Design the skid for one side of a crop-spraying drone. It lies in a plane that leans 10° inward. Measure x forward, and h up that plane from the axis of the tube at the ground.

Its two upper ends go 28 mm deep into sockets of 22.5 mm bore, at x = -122 and x = 248, both ending at h = 417 and pointing along h. Two M4 bolts cross each socket along x, 8 and 20 mm below the end. A crossbar clamp for 22.2 mm tube grips each leg near h = 187 and needs about 60 mm of straight there.

The loaded craft weighs 734 N, so each of the four feet carries about 183 N. The feet must reach at least 250 mm fore and aft of x = 0, and between them the skid must clear the ground by 70 mm. Stay within x = ±400. Mud, stubble and spray are normal. 600 a year.

One continuous tube makes both legs, both feet and the bridge between them, with no joints to crack. All eight bends lie in one plane and share a 35 mm radius, so one bending die does them all. On 22.225 mm tube that radius stretches the outside by 11.1/35 = 32%. Aluminium would tear, so I take 304 stainless with a 1.2 mm wall.

The feet touch the ground as far out as x = -308 and x = 306, and the bridge rises 87 mm between them, so the craft stands on two short feet rather than rocking on a long runner. Above the last bends at least 29 mm of straight tube remains, enough for the 28 mm sockets.

The rear leg is the worse one. Its foot lies up to 186 mm behind the socket, and the lean adds a 68 mm side lever. Together that makes 36 N m on 395 mm³, or 92 MPa standing still, without help from the crossbar. The steel yields at about 205 MPa. A hard landing still has to be tested.

The model, in CadQuery:

```python
"""Skid, drawn lying flat: x is forward, and y is the height h in the skid's plane."""

import math
import cadquery as cq

FRAME_X = 63
LEG_X = 185  # leg sockets, from the frame's middle
SKID_D = 22.225
SKID_WALL = 1.2
SKID_BEND = 35
SKID_TOP = 417
SKID_CORNERS = [(FRAME_X - LEG_X, SKID_TOP), (FRAME_X - LEG_X, 377), (-374, 0), (-254, 0), (-204, 87), (214, 87), (248, 0), (352, 0), (FRAME_X + LEG_X, 382), (FRAME_X + LEG_X, SKID_TOP)]
LEG_BOLTS = (8, 20)
CLEAR = {3: 3.4, 4: 4.5, 5: 5.5, 6: 6.6, 8: 8.5}


def bent_path(corners, radius):
    """A line through the corners, with each inner corner rounded to the radius."""
    path = cq.Workplane("XY").moveTo(*corners[0])
    for before, corner, after in zip(corners, corners[1:], corners[2:]):
        corner = cq.Vector(*corner)
        back = (cq.Vector(*before) - corner).normalized()
        ahead = (cq.Vector(*after) - corner).normalized()
        trim = radius / math.tan(back.getAngle(ahead) / 2)
        start, end = corner + back * trim, corner + ahead * trim
        path = path.lineTo(start.x, start.y).tangentArcPoint((end.x, end.y), relative=False)
    return path.lineTo(*corners[-1]).wire()


result = (
    cq.Workplane("XZ", origin=(*SKID_CORNERS[0], 0))
    .circle(SKID_D / 2)
    .circle(SKID_D / 2 - SKID_WALL)
    .sweep(bent_path(SKID_CORNERS, SKID_BEND))
)

for x, top in (SKID_CORNERS[0], SKID_CORNERS[-1]):
    bolts = (
        cq.Workplane("YZ", origin=(x, top, 0))
        .pushPoints([(-down, 0) for down in LEG_BOLTS])
        .circle(CLEAR[4] / 2)
        .extrude(SKID_D, both=True)
    )
    result = result.cut(bolts)
```
